- Cover for the drive wheel of a delivery robot. It hides the rim and the axle screw, and comes off at the roadside with a tyre lever.
- Datum: the wheel's middle plane and axis; outward is positive.
- The rim's web lies from 8 to 13. It has six windows, each 36 degrees wide, from radius 36 to 82.
- The axle screw's head reaches 26. The tyre's side reaches 28.5.
- A coloured trim ring is bonded behind the cover's edge. Its seat faces outward at 32, between radii of 109.7 and 116.7. A notch 16 wide cuts through the seat from its inner edge out to radius 116.2, and is bonded in line with the cover's notch, so that the tyre lever can pass.
- Nothing may stand out beyond 50.
- It turns at 100 rpm, in rain and grit, and brushes against hedges and kerbs.
- 24 a year.

The rim is a bought part with no holes to spare, so the cover must hold on to its windows. Three clips, each 30 degrees wide, pass through alternate windows and catch 0.8 mm behind the windows' outer edges. Their backs slope at 45 degrees, so a firm pull lets them go without breaking. A rib at radius 88 to 90 stands on the web's front, and the web is held between rib and clips with 0.1 mm of play.

Clips, rib and crown in one piece call for sintered PA12, which is tough enough to flex; a mould would not pay for 24 a year.

The disc is 233 across and crowned by 3.5 mm, from 34.5 near the edge to 38. Its inside at the middle lies at 35.5, well clear of the screw's head. The edge sits on the trim ring at 32.

A notch 16 wide in the edge lets the tyre lever in. It is in line with one clip, where the pull is needed first.

CAD program (FreeCAD, mm):

```python
"""Wheel disc. Crowned cover. Its rib stands on the rim's web, and three clips catch behind the web; their 45 degree backs let go under a lever."""

import math

import FreeCAD as App
import Part
from FreeCAD import Vector

TYRE_W = 57
DISC_D = 233
TRIM_SEAT, PRY_NOTCH = TYRE_W / 2 + 3.5, 16  # where ring and disc meet, from the wheel's middle


def outline(points):
    corners = [Vector(x, 0, z) for x, z in points]
    return Part.Face(Part.makePolygon(corners + corners[:1]))


def turned(points, arc=360, start=0):
    """A profile of (radius, z) revolved about z."""
    solid = outline(points).revolve(Vector(0, 0, 0), Vector(0, 0, 1), arc)
    return solid.rotated(Vector(0, 0, 0), Vector(0, 0, 1), start)


def crown(top, x, z):
    """An arc in XZ that leaves (0, top) level and ends at (x, z)."""
    drop = top - z
    radius = (x**2 + drop**2) / (2 * drop)
    half = math.asin(x / radius) / 2
    middle = Vector(radius * math.sin(half), 0, top - radius * (1 - math.cos(half)))
    return Part.Arc(Vector(0, 0, top), middle, Vector(x, 0, z)).toShape()


r, z = DISC_D / 2, TRIM_SEAT
rim = Part.makePolygon([Vector(r - 6, 0, z), Vector(r, 0, z), Vector(r, 0, z + 1.5), Vector(r - 1.5, 0, z + 2.5)])
axis_line = Part.makeLine(Vector(0, 0, z + 6), Vector(0, 0, z + 3.5))
profile = Part.Wire(rim.Edges + [crown(z + 6, r - 1.5, z + 2.5), axis_line, crown(z + 3.5, r - 6, z)])
disc = Part.Face(profile).revolve(Vector(0, 0, 0), Vector(0, 0, 1), 360)

ribs = [turned([(88, 13), (90, 13), (90, z + 2.5), (88, z + 2.5)])]
for turn in (0, 120, 240):
    ribs.append(turned([(78.9, z + 3), (79.6, 3), (81.2, 3), (82.8, 6.6), (82.8, 7.1), (81.9, 8), (81.9, z + 3)], arc=30, start=turn - 15))
part = disc.multiFuse(ribs).removeSplitter()

notch = Part.makeBox(6, PRY_NOTCH, 7, Vector(r - 5, -PRY_NOTCH / 2, z - 1))
part = part.cut(notch)  # a tyre lever gets under the disc here, beside a clip

result = part.removeSplitter()
Part.show(result)
```
